The body of a 133 g walking toy carries an AA cell (13.5 to 14.5 mm by 49.2 to 50.5 mm, changed by hand), its two wire terminals (10.3 mm base turn, 4.1 mm neck), a gearbox and two leg modules; 100,000 are needed a year. From the cross shaft's middle, with x forward, y along the shaft and z up, the modules offer sockets for 3.8 mm pins, 3.8 deep, at x ±8, z 13.5, mouths at y ±24.2; the gearbox's flat top lies at z 11.5, its ears take 3.2 mm pins at x 9.5, y ±11.2 from z 8 down, and its barbed strap, 8 wide, rises at x 24.5, y ±10.4 to 12.4. A hoop's 3.4 mm feet enter at x 0, y ±12.3 from z 15.5, a slide switch (5.7 × 11 × 5 mm, flange 19.5 mm with 2.2 mm holes 15 apart) sits at x -43, 1.2 mm leads pass through the deck at x -36.2, y -8 and at x 35, y 11.8, links pass at y ±19 fore and aft of the module sockets, and a blocked leg puts 4 N up or down on a module socket.

Many neighbours meet here, and at this volume one ABS moulding can locate them all. The deck is 2 mm thick with its underside at z 11.5, flat on the gearbox. Its top lies at z 13.5, level with the posts' axes, so the mould parts there and the round posts need no slides.

Each post is 4.5 mm thick and ends in a 3.8 mm pin. With 4 N at the pin, 17 mm from the cradle wall, it sees 4 × 17 / 8.9 = 7.6 MPa before its gusset is counted.

The cell snaps under two lips 12.8 mm apart. They stand on tongues slit free of the wall, because they must give 0.35 mm each for the thinnest cell and 0.85 for the thickest. Scallops cut the walls down to z 17.5, below the cell's axis, so finger and thumb can lift one end.

The terminals drop into slots open at the top, between cheeks that squeeze the base turn. Two hooks under the deck hold the switch against a push on its knob.

The model, in CadQuery:

```python
"""Body. Deck, cell cradle, posts and switch seat in one moulding; the cross shaft's middle is its origin."""

import math
import cadquery as cq

DRAFT, FIT_DRAFT = 1, 0.6  # degrees, on walls, bosses and openings; on push pins and their sockets
PLAY = 0.2  # running clearance, on a diameter or between two faces
PIN_PLAY, PIN_CRUSH, GRIP, LEAD_IN = 0.1, 0.16, 2.8, 0.3
HUB_T, EDGE_R = 3, 0.5
EJECTOR_DEPTH = 0.1
CASE_Y = 33
POST = (8, 13.5)
PAD_TOP = 5.6
INNER_LAYER = PAD_TOP + PLAY + HUB_T / 2
SOCKET_TOP = INNER_LAYER + HUB_T / 2
DOWEL_D = 3.8
DECK_TOP, DECK_T = POST[1], 2
DECK_UNDER = DECK_TOP - DECK_T
TAIL_X, TAIL_HALF, TAIL_R, WAIST_X, NOSE_X = -49, 14, 5, -20, 56
DECK_EDGE = [(0, 15.5), (20, 16.4), (36, 14.5), (47, 10), (53.5, 5)]
DECK_EJECTOR_D, DECK_EJECTOR_X, DECK_EJECTOR_Y = 3.6, (-33, -14.5, 31.5), 11.4
CRADLE_FROM, CRADLE_TO, CRADLE_HALF, CRADLE_WALL, CRADLE_TOP, CRADLE_HEAD = -32, 25.4, 7.3, 1.7, 24, 28
LIP_X, LIP_LENGTH, LIP_REACH, LIP_UNDER, LIP_TOP, LIP_WINDOW, LIP_SLIT = -3.1, 6, 6.4, 23.9, 25.2, 2, 1
SCALLOP_X, SCALLOP_R, SCALLOP_Z = -22, 8.5, 17.5  # finger and thumb reach below the cell's axis here, to lift its plus end
CELL_STOP_X, CELL_STOP_REACH, RIB_T = 21.5, 5.6, 1.4  # inside the cradle
POST_D, POST_FROM, POST_PIN, GUSSET_TOP = 4.5, 9.6, 3.6, 22
HOOP_Y = 12.3
HOOP_PIN_D = 3.4
HOOP_BOSS_D = 5.6
HOOP_SEAT = 15.5
STRAP_X = 24.5
STRAP_W = 8
STRAP_Y = 10.4
STRAP_T = 2
BARB = 0.9
SWITCH_X, SWITCH_PANEL, SWITCH_FENCE_T, SWITCH_FENCE_H = -43, (9, 24, 0.6), 1.2, 2.6
HOOK_W, HOOK_BARB, HOOK_NOSE = 5, 0.4, 1.4  # the knob's slot is as wide as the switch, to mould its two hooks
LEAD_D, LEAD_HOLE_D, RED_HOLE, BLACK_HOLE, LEAD_NOTCH = 1.2, 2.2, (-36.2, -8), (35, 11.8), 25  # the black lead is laid in through a slanting notch
EAR_X = 9.5
EAR_Y = 11.2
EAR_Z = 7
EAR_T = 2
EAR_PIN_D = 3.2
EAR_SEAT_D = 4.2
CELL_D = 14.3
CELL_Z = DECK_TOP + CELL_D / 2
SWITCH_BODY, SWITCH_FLANGE, SWITCH_HOLES, SWITCH_HOLE_D = (5.7, 11, 5), (19.5, 0.5), 15, 2.2
KNOB = 3
SWITCH_THROW = 3
WIRE_D, NECK_R, BASE_R, BASE_SQUEEZE, CHEEK_T = 0.7, 1.7, 4.8, 0.4, 1.3
SIDES = (-1, 1)


def lean(height, angle=DRAFT):
    """How far a drafted wall leans over this height."""
    return height * math.tan(math.radians(angle))


def drafted(diameter, height, angle=DRAFT):
    """Foot radius, top radius and height of a boss with draft."""
    return diameter / 2, diameter / 2 - lean(height, angle), height


def opening(length, width, height):
    """Block up from z = 0 that widens upward with draft."""
    wider = 2 * lean(height)
    return (
        cq.Workplane("XY")
        .rect(length, width)
        .workplane(offset=height)
        .rect(length + wider, width + wider)
        .loft(ruled=True)
    )


def crush_rib(pin, depth):
    """One rib on +y of a socket: it rises from the wall under the lead-in, and follows the pin's draft."""
    crest = (pin - PIN_CRUSH) / 2
    half = LEAD_IN * math.sqrt(3) / 2
    sections = []
    for z, radius in ((LEAD_IN, pin / 2 + PIN_PLAY), (2 * LEAD_IN, crest), (depth, crest)):
        tip = radius - lean(z, FIT_DRAFT)
        foot = tip + 1.5 * LEAD_IN
        corners = [cq.Vector(0, tip, -z), cq.Vector(half, foot, -z), cq.Vector(-half, foot, -z)]
        sections.append(cq.Wire.makePolygon(corners, close=True))
    return cq.Workplane(obj=cq.Solid.makeLoft(sections, True))


def socket(pin, depth):
    """What the socket for this pin takes away below z = 0: a lead-in and a drafted bore, less three crush ribs."""
    r = (pin + PIN_PLAY) / 2
    bore = (
        cq.Workplane("XZ")
        .polyline([(0, -depth), (r - lean(depth, FIT_DRAFT), -depth), (r - lean(LEAD_IN, FIT_DRAFT), -LEAD_IN), (r + LEAD_IN, 0), (0, 0)])
        .close()
        .revolve(360, (0, 0, 0), (0, 1, 0))
    )
    rib = crush_rib(pin, depth)
    for turn in (0, 120, 240):
        bore = bore.cut(rib.rotate((0, 0, 0), (0, 0, 1), turn))
    return bore


def push_pin(diameter, length):
    """Drafted pin up from z = 0, with a lead-in."""
    pin = cq.Workplane(obj=cq.Solid.makeCone(*drafted(diameter, length, FIT_DRAFT)))
    return pin.faces(">Z").edges().chamfer(LEAD_IN)


def ejector_marks(diameter, places, under):
    """What the ejector pins leave in the deck's underside."""
    return (
        cq.Workplane("XY", origin=(0, 0, under))
        .pushPoints(places)
        .circle(diameter / 2)
        .extrude(EJECTOR_DEPTH, both=True)
    )


def deck():
    edge = [*DECK_EDGE, (NOSE_X, 0), *[(x, -y) for x, y in DECK_EDGE[::-1]], (WAIST_X, -TAIL_HALF)]
    return (
        cq.Workplane("XY", origin=(0, 0, DECK_UNDER))
        .moveTo(WAIST_X, -TAIL_HALF)
        .lineTo(TAIL_X + TAIL_R, -TAIL_HALF)
        .radiusArc((TAIL_X, -TAIL_HALF + TAIL_R), TAIL_R)
        .lineTo(TAIL_X, TAIL_HALF - TAIL_R)
        .radiusArc((TAIL_X + TAIL_R, TAIL_HALF), TAIL_R)
        .lineTo(WAIST_X, TAIL_HALF)
        .spline(edge, tangents=[(1, 0), (-1, 0)], includeCurrent=True)
        .close()
        .extrude(DECK_T)
        .faces("<Z")
        .edges()
        .fillet(EDGE_R)
    )


def lip_windows():
    """Openings up through the deck, by which the mould forms the undersides of the cell lips."""
    height = LIP_UNDER - DECK_UNDER
    return (
        cq.Workplane("XY", origin=(0, 0, DECK_UNDER))
        .pushPoints([(LIP_X, side * (CRADLE_HALF + EDGE_R - LIP_WINDOW / 2)) for side in SIDES])
        .rect(LIP_LENGTH + LIP_SLIT, LIP_WINDOW)
        .extrude(height, taper=DRAFT)
    )


def cradle():
    """The cell's four walls, with the high head wall, two finger scallops, and a slot and two cheeks for each terminal."""
    middle, length, wall = (CRADLE_FROM + CRADLE_TO) / 2, CRADLE_TO - CRADLE_FROM, CRADLE_WALL
    height = CRADLE_HEAD - DECK_TOP
    part = (
        cq.Workplane("XY", origin=(middle, 0, DECK_TOP))
        .rect(length + 2 * wall, 2 * (CRADLE_HALF + wall))
        .extrude(height, taper=DRAFT)
        .faces(">Z")
        .edges("|X")
        .chamfer(2)
        .cut(opening(length, 2 * CRADLE_HALF, height).translate((middle, 0, DECK_TOP)))
    )
    step = CRADLE_TO + lean(CRADLE_TOP - DECK_TOP)
    above = (
        cq.Workplane("XZ")
        .polyline([(TAIL_X, CRADLE_TOP), (step, CRADLE_TOP), (step + 0.1, CRADLE_HEAD + 1), (TAIL_X, CRADLE_HEAD + 1)])
        .close()
        .extrude(TAIL_HALF, both=True)
    )
    scallops = (
        cq.Workplane("XZ")
        .center(SCALLOP_X, SCALLOP_Z + SCALLOP_R)
        .circle(SCALLOP_R)
        .extrude(TAIL_HALF, both=True)
    )
    seat = NECK_R + (WIRE_D + PIN_PLAY) / 2
    slots = (
        cq.Workplane("YZ")
        .moveTo(-seat, CELL_Z)
        .threePointArc((0, CELL_Z - seat), (seat, CELL_Z))
        .lineTo(seat + 0.4, CRADLE_HEAD)
        .lineTo(-seat - 0.4, CRADLE_HEAD)
        .close()
        .extrude(-TAIL_X, both=True)
    )
    cheek, back = BASE_R + (WIRE_D - BASE_SQUEEZE) / 2 - lean(CELL_Z - DECK_TOP), CRADLE_HALF + EDGE_R
    cheeks = (
        cq.Workplane("XY", origin=(0, 0, DECK_TOP))
        .pushPoints([(x, side * (cheek + back) / 2) for x in (CRADLE_FROM + CHEEK_T / 4, CRADLE_TO - CHEEK_T / 4) for side in SIDES])
        .rect(1.5 * CHEEK_T, back - cheek)
        .extrude(CRADLE_TOP - DECK_TOP, taper=DRAFT)
    )
    return part.cut(above).cut(scallops).cut(slots).union(cheeks)


def post():
    """One side post along +y, with its gusset; x = 0 is its axis."""
    shoulder = CASE_Y - SOCKET_TOP
    gusset = (
        cq.Workplane("XY", origin=(0, (CRADLE_HALF + 1 + shoulder) / 2, DECK_TOP))
        .rect(RIB_T, shoulder - CRADLE_HALF - 1)
        .extrude(GUSSET_TOP - DECK_TOP, taper=DRAFT)
    )
    slope = (
        cq.Workplane("YZ")
        .polyline([(CRADLE_HALF + CRADLE_WALL, GUSSET_TOP), (shoulder, DECK_TOP + POST_D / 2 - 0.3), (shoulder, GUSSET_TOP)])
        .close()
        .extrude(RIB_T, both=True)
    )
    bar = (
        cq.Workplane("XY", origin=(0, 0, DECK_TOP))
        .polyline([(0, POST_FROM), (POST_D / 2, POST_FROM + 0.5), (POST_D / 2, shoulder), (0, shoulder)])
        .close()
        .revolve(360, (0, 0, 0), (0, 1, 0))
    )
    pin = push_pin(DOWEL_D, POST_PIN).rotate((0, 0, 0), (1, 0, 0), -90).translate((0, shoulder, DECK_TOP))
    return gusset.cut(slope).union(bar).union(pin)


def switch_panel():
    return (
        cq.Workplane("XY", origin=(SWITCH_X, 0, DECK_TOP))
        .rect(*SWITCH_PANEL[:2])
        .extrude(-SWITCH_PANEL[2])
        .edges("|Z")
        .fillet(3)
    )


def knob_slot():
    """Opening for the switch's knob. Its steel goes on down and forms the faces of the hooks."""
    depth = DECK_T + SWITCH_BODY[2] + PLAY
    slot = opening(SWITCH_BODY[0] + PLAY, KNOB + SWITCH_THROW + 3 * PLAY, depth)
    return slot.translate((SWITCH_X, 0, DECK_TOP - depth))


def switch_seat():
    """Under the deck: a fence and two pins locate the switch, and two hooks take a finger's push on the knob."""
    inner, ledge = (SWITCH_BODY[0] + PLAY) / 2, SWITCH_BODY[2] + PLAY
    barb, back = SWITCH_BODY[0] / 2 - HOOK_BARB, inner + SWITCH_FENCE_T
    half = [(inner, 0), (inner, ledge), (barb, ledge), (barb, ledge + LEAD_IN), (inner + 0.2, ledge + HOOK_NOSE)]
    between = (
        cq.Workplane("XZ")
        .polyline([*half, *[(-x, z) for x, z in half[::-1]]])
        .close()
        .extrude(HOOK_W, both=True)
    )
    hooks = (
        cq.Workplane("XY")
        .rect(2 * (back + lean(ledge)), HOOK_W)
        .extrude(ledge + HOOK_NOSE, taper=DRAFT)
        .cut(between)
    )
    pins = (
        cq.Workplane("XY")
        .pushPoints([(0, side * SWITCH_HOLES / 2) for side in SIDES])
        .circle((SWITCH_HOLE_D - PLAY) / 2)
        .extrude(SWITCH_FENCE_H)
    )
    seat = (
        cq.Workplane("XY")
        .rect(2 * back, SWITCH_FLANGE[0] + 2 * (SWITCH_FENCE_T + PLAY))
        .extrude(SWITCH_FENCE_H)
        .edges("|Z")
        .fillet(SWITCH_FENCE_T)
        .cut(cq.Workplane("XY").rect(2 * inner, SWITCH_FLANGE[0] + 2 * PLAY).extrude(SWITCH_FENCE_H))
        .cut(cq.Workplane("XY").rect(2 * back, HOOK_W + 3).extrude(SWITCH_FENCE_H))
        .union(pins)
        .union(hooks)
    )
    return seat.rotate((0, 0, 0), (1, 0, 0), 180).translate((SWITCH_X, 0, DECK_UNDER))


hoop_feet = [(0, side * HOOP_Y) for side in SIDES]
body = deck().union(cradle())
for x in (-POST[0], POST[0]):
    for turn in (0, 180):
        body = body.union(post().rotate((0, 0, 0), (0, 0, 1), turn).translate((x, 0, 0)))

# Cell stops, and the lips that the cell snaps under, each between two slits
back = CRADLE_HALF + CRADLE_WALL - 0.4
for side in SIDES:
    stop = (
        cq.Workplane("XY", origin=(CELL_STOP_X, side * (CELL_STOP_REACH + CRADLE_HALF + 1) / 2, DECK_TOP))
        .rect(RIB_T, CRADLE_HALF + 1 - CELL_STOP_REACH)
        .extrude(CRADLE_TOP - DECK_TOP, taper=DRAFT)
    )
    lip = (
        cq.Workplane("YZ", origin=(LIP_X, 0, 0))
        .polyline([(side * y, z) for y, z in ((back, LIP_UNDER), (back, LIP_TOP), (CRADLE_HALF, LIP_TOP), (LIP_REACH, LIP_UNDER + 0.5), (LIP_REACH, LIP_UNDER))])
        .close()
        .extrude((LIP_LENGTH + LIP_SLIT) / 2, both=True)
    )
    body = body.union(stop).union(lip)
slit = opening(LIP_SLIT, 2 * (CRADLE_HALF + CRADLE_WALL), LIP_TOP - DECK_TOP)
for side in SIDES:
    body = body.cut(slit.translate((LIP_X + side * (LIP_LENGTH + LIP_SLIT) / 2, 0, DECK_TOP)))

hoop_boss = cq.Workplane(obj=cq.Solid.makeCone(*drafted(HOOP_BOSS_D, HOOP_SEAT - DECK_TOP)))
for at in hoop_feet:
    body = body.union(hoop_boss.translate((*at, DECK_TOP)))

# Underneath: pins for the gearbox's ears, and the switch's seat
ears, ear_top = [(EAR_X, side * EAR_Y) for side in SIDES], EAR_Z + EAR_T / 2
ear_seat = cq.Workplane(obj=cq.Solid.makeCone(*drafted(EAR_SEAT_D, DECK_UNDER - ear_top))).rotate((0, 0, 0), (1, 0, 0), 180)
ear_pin = push_pin(EAR_PIN_D, GRIP).rotate((0, 0, 0), (1, 0, 0), 180)
for at in ears:
    body = body.union(ear_seat.translate((*at, DECK_UNDER))).union(ear_pin.translate((*at, ear_top)))
body = body.union(switch_seat())
body = body.cut(ejector_marks(DECK_EJECTOR_D, [(x, side * DECK_EJECTOR_Y) for x in DECK_EJECTOR_X for side in SIDES], DECK_UNDER))

# Openings
body = body.cut(switch_panel()).cut(lip_windows()).cut(knob_slot())
under = cq.Workplane("XY", origin=(0, 0, DECK_UNDER))
lead_holes = under.pushPoints([RED_HOLE, BLACK_HOLE]).circle(LEAD_HOLE_D / 2).extrude(DECK_T)
lead_notch = (
    cq.Workplane("XY")
    .box(LEAD_D, TAIL_R, DECK_T, centered=(True, False, False))
    .rotate((0, 0, 0), (0, 0, 1), -LEAD_NOTCH)
    .translate((*BLACK_HOLE, DECK_UNDER))
)
strap_slots = (
    cq.Workplane("XY", origin=(0, 0, DECK_UNDER))
    .pushPoints([(STRAP_X, side * (STRAP_Y + (STRAP_T - BARB) / 2)) for side in SIDES])
    .rect(STRAP_W + 2 * PLAY, STRAP_T + BARB + PLAY)
    .extrude(DECK_T)
)
body = body.cut(lead_holes).cut(lead_notch).cut(strap_slots)
hoop_socket = socket(HOOP_PIN_D, HOOP_SEAT - DECK_UNDER)
for at in hoop_feet:
    body = body.cut(hoop_socket.translate((*at, HOOP_SEAT)))

result = body
```
